The drum-shaped aluminium case of a drone's camera is open at one end, so that the camera can be put in. Close that end.

- Opening: round, 19.2 mm at the rim, narrowing inward by 1° a side.
- The camera inside begins 6 mm below the rim.
- The case turns in a narrow gimbal, so nothing may stand proud of the rim.
- No load but its own weight and handling; dew and 0 to 40 °C.
- It is fitted after the camera and needn't come out again.
- 50,000 a year, with a clean outer face.

With no load and no need to reopen it, the cap can be a plain plug, bonded in. It is moulded in PC-ABS, which keeps it light on a balanced camera.

The disc is 19.0 mm across at its outer face, 1.8 mm thick, and tapers by 1° a side like the opening. That leaves an even gap of 0.1 mm for adhesive, but doesn't hold the cap level or at its depth: it could tip, or sink 4.2 mm onto the camera, as it would wedge only after 5.7 mm (0.1 / tan 1°). So the cap is laid face down on a flat non-stick plate, and the case stands over it, rim down, until the adhesive has set. The same taper lets it leave the mould. Its outer face lies flush with the rim, and its inner face stays 4.2 mm from the camera.

The gap is sized for a run of 50,000. With 0.05 mm of scatter either way on each diameter, 0.05 mm a side is left at worst. A closer disc of 19.14 mm would leave 0.03 mm a side on paper, but the largest cap would be 0.04 mm too wide for the smallest opening, and would wedge 1.1 mm proud of the rim.

Five grooves, 1.3 mm wide and 0.6 deep, cross the outer face and leave 1.2 mm of wall beneath them. The moulding gate goes in the middle of the inner face, where its mark is hidden and touches nothing.

CAD program (build123d, mm):

```python
"""Camera cap."""

import math
from build123d import *

DRAFT = 0.75
DRUM = 22


def spot(u, v, w, axis):
    return Vector({"z": (u, v, w), "y": (u, w, v), "x": (w, u, v)}[axis])


def outline(points, w=0, axis="z"):
    """A sketch from corners (u, v) or (u, v, radius)."""
    corners = []
    for a, b, c in zip([points[-1], *points], points, [*points[1:], points[0]]):
        p, radius = spot(b[0], b[1], w, axis), b[2] if len(b) > 2 else 0
        back, on = ((spot(q[0], q[1], w, axis) - p).normalized() for q in (a, c))
        half = math.radians(back.get_angle(on)) / 2
        run = radius / math.tan(half)
        corners.append((p + back * run, p + (back + on).normalized() * (radius / math.sin(half) - radius), p + on * run) if radius else (p,))
    edges = []
    for corner, following in zip(corners, [*corners[1:], corners[0]]):
        if len(corner) == 3:
            edges.append(Edge.make_three_point_arc(*corner))
        if (following[0] - corner[-1]).length > 1e-5:
            edges.append(Edge.make_line(corner[-1], following[0]))
    return Face(Wire(edges))


def rect(u0, u1, v0, v1, radius=0):
    return [(u0, v0, radius), (u1, v0, radius), (u1, v1, radius), (u0, v1, radius)]


def about(u, v, length, width, radius=0):
    return rect(u - length / 2, u + length / 2, v - width / 2, v + width / 2, radius)


def prism(points, w0, w1, axis="z", draft=DRAFT):
    """An outline extruded from w0 to w1; it narrows on the way by the draft."""
    way, sketch = spot(0, 0, w1 - w0, axis), outline(points, w0, axis)
    if sketch.normal_at().dot(way) < 0:
        sketch = outline(points[::-1], w0, axis)
    return Solid.extrude_taper(sketch, way, draft) if draft else Solid.extrude(sketch, way)


def posts(places, d, w0, w1, axis="z", draft=DRAFT, mode=Mode.ADD):
    """Round bosses of diameter d at w0."""
    length, planes = abs(w1 - w0), [Plane(spot(u, v, w0, axis), z_dir=spot(0, 0, w1 - w0, axis)) for u, v in places]
    end = d / 2 - length * math.tan(math.radians(draft))
    add([Solid.make_cone(d / 2, end, length, plane) if draft else Solid.make_cylinder(d / 2, length, plane) for plane in planes], mode=mode)


CENTRE = [(0, 0)]
DRUM_BORE = DRUM - 3

with BuildPart() as cap:
    posts(CENTRE, DRUM_BORE, 0, -1.8, draft=1)  # the opening is 0.2 wider, for adhesive and scatter
    add([prism(about(0, y, 2 * math.sqrt(64 - y * y) - 1, 1.3, 0.5), 0, -0.6, draft=3) for y in (-5.6, -2.8, 0, 2.8, 5.6)], mode=Mode.SUBTRACT)

result = cap.part
```
